- This is the upper seat of the coil spring over a robot's driven wheel. A bolt from above pushes it down to load the spring, and is backed off to free it.
- Datum: the spring's upper end when fitted.
- Spring: 22 outside; 16 inside on one side of the robot and 17 on the other. Fitted length 45. It grows by up to 14 when freed.
- Bolt: M6, with a flat tip 4.8 across that stands 11 above the datum. The underside of its fixed nut is 42 above the datum.
- Below: the top of the lower spring cup is 37 under the datum and rises by up to 6 with the wheel. There this part must stop it, through a rubber pad 10 across and 3 thick stuck to its lower end.
- Load: 330 N from the spring, and blows of 600 N at the stop.
- 600 a year, the same for both sides.

Everything here is round and on one axis, so I turn it from 6061-T6 bar in two chuckings.

A body 24 across covers the 22 spring. Below it a 15 pilot leaves 0.5 all round in the tighter spring, so one part suits both sides. The pilot is also the wheel's stop. Its length follows from the travel: 37 − 6 − 3 for the pad = 28.

The bolt enters a 6.2 hole, 15 deep from the top, which guides the seat from above, as the spring does from below. At the stop the 4.8 tip takes the blow of 600 N and the spring's 330 N together: 930 / 18.1 mm² = 51 MPa, far below what the alloy yields at.

The top is 26 above the datum. When the bolt is backed off and the spring grows by 14, it reaches 40 and stays 2 short of the nut, so the spring is fully free.

The model, in CadQuery:

```python
"""Spring seat."""

import cadquery as cq

DECK_Z = 212
DECK_T = 5
DECK_TOP = DECK_Z + DECK_T
WHEEL_D = 150
ARM_H = 86
SPRING_FITTED = 45
SEAT_D = 24
SEAT_PILOT = 15
CUP_T = 3
SPRING_Z = (WHEEL_D + ARM_H) / 2 + CUP_T
SEAT_H = 26
SEAT_PILOT_H = 28
JACK_LONG = 40
JACK_HOLE = 6.2
JACK_TIP = DECK_TOP - JACK_LONG - SPRING_Z - SPRING_FITTED


def turned(*rows):
    """A round body through (diameter, height) rows."""
    return (
        cq.Workplane("XZ")
        .polyline([(d / 2, z) for d, z in rows])
        .close()
        .revolve(360, (0, 0), (0, 1))
    )


seat = (
    turned((0, -SEAT_PILOT_H), (SEAT_PILOT - 2, -SEAT_PILOT_H), (SEAT_PILOT, 1 - SEAT_PILOT_H), (SEAT_PILOT, 0), (SEAT_D, 0), (SEAT_D, SEAT_H - 0.5), (SEAT_D - 1, SEAT_H), (0, SEAT_H))
    .copyWorkplane(cq.Workplane("XY", origin=(0, 0, SEAT_H)))
    .circle(JACK_HOLE / 2)
    .cutBlind(-(SEAT_H - JACK_TIP))
    .faces(">Z")
    .edges(cq.selectors.RadiusNthSelector(0))
    .chamfer(0.5)
)

result = seat
```
